Needed: the floor of a cargo rack that sits on the roof of a ground drone's front half, 200 a year, for 75 kg of strapped load in rain and mud. From the rack's centre, the roof is flat for 200 mm to each side, then falls away at 28°, while fore and aft it ends at upright walls after 236 mm; four upright feet on the slopes support the floor from 210 to 300 mm out, 188 mm fore and aft; and a tube railing is welded along the edge, inside which 0.27 m² must stay usable. The rear half of the vehicle swings 35° about an upright axis 351 mm behind the centre, and the floor must keep to its own side of the plane that halves this angle.

The floor is 770 x 472 mm, which leaves about 0.31 m² inside the railing. A square corner would cross the dividing plane at full lock: 115 × cos 17.5° − 385 × sin 17.5° = −6 mm. From 256 mm out, the ends are therefore cut back at 23.5°, at both ends alike.

I use 2 mm mild steel, laser-cut and folded. A 30 mm kerb runs round all eight edges. It stiffens the parts that overhang the feet, keeps cargo from sliding out under the rails, and gives the railing's posts a wall to be welded to. Small reliefs separate the kerbs at the corners.

Six 32 x 6 mm slots stand 288 mm out, where the roof has already dropped away, so a strap can be passed underneath; they also let water out. The kerb at each end has one notched slot for a cord hook.

The part in CadQuery (millimetres):

```python
"""Front floor."""

import math
import cadquery as cq

CORNER_ANGLE = 23.5
RACK_X = 385
RACK_END_X = 256
RACK_Y = 236
FLOOR_T, KERB = 2, 30
TIE_SLOT_X, TIE_SLOT_PITCH = 288, 128
BEND_R = 2 * FLOOR_T  # outside of the bend
RELIEF = 0.5


def tan(degrees):
    return math.tan(math.radians(degrees))


def rack_y(x, inside=0):
    return RACK_Y - max(x - RACK_END_X, 0) * tan(CORNER_ANGLE) - inside / math.cos(math.radians(CORNER_ANGLE * (x > RACK_END_X)))


def both_sides(half):
    return [*half, *((-x, *rest) for x, *rest in reversed(half))]


def flat_plan():
    """The flat of the floor, inside the bends."""
    end_x, end_y = RACK_END_X - BEND_R * tan(CORNER_ANGLE / 2), RACK_Y - BEND_R
    x = RACK_X - BEND_R
    y = rack_y(x, BEND_R)
    return both_sides([(end_x, -end_y), (x, -y), (x, y), (end_x, end_y)])


def wall(a, b):
    """The upstand and its bend along the edge a to b of the flat, with a relief at each end."""
    a, b = cq.Vector(*a), cq.Vector(*b)
    way = (b - a).normalized()
    inward = cq.Vector(0, 0, 1).cross(way)
    s = math.sqrt(0.5)
    return (
        cq.Workplane(cq.Plane(origin=a + way * RELIEF, xDir=inward, normal=way))
        .moveTo(0, 0)
        .threePointArc((-BEND_R * s, BEND_R * (1 - s)), (-BEND_R, BEND_R))
        .lineTo(-BEND_R, KERB)
        .lineTo(FLOOR_T - BEND_R, KERB)
        .lineTo(FLOOR_T - BEND_R, BEND_R)
        .threePointArc(((FLOOR_T - BEND_R) * s, BEND_R - (BEND_R - FLOOR_T) * s), (0, FLOOR_T))
        .close()
        .extrude((b - a).Length - 2 * RELIEF)
    )


plan = flat_plan()
floor = cq.Workplane("XY").polyline(plan).close().extrude(FLOOR_T)
for a, b in zip(plan, plan[1:] + plan[:1]):
    floor = floor.union(wall(a, b))

tie_slots = (
    cq.Workplane("XY")
    .rarray(2 * TIE_SLOT_X, TIE_SLOT_PITCH, 2, 3)
    .slot2D(32, 6)
    .extrude(FLOOR_T)
)

# Slots for cord hooks, each with a notch at its middle, through the front and back walls
hook_slots = cq.Workplane("XZ", origin=(0, 0, 17)).slot2D(64, 4).extrude(RACK_Y + 1, both=True)
hook_notches = cq.Workplane("XZ", origin=(0, 0, 17 + 2)).slot2D(20, 8).extrude(RACK_Y + 1, both=True)

result = floor.cut(tie_slots).cut(hook_slots).cut(hook_notches)
```
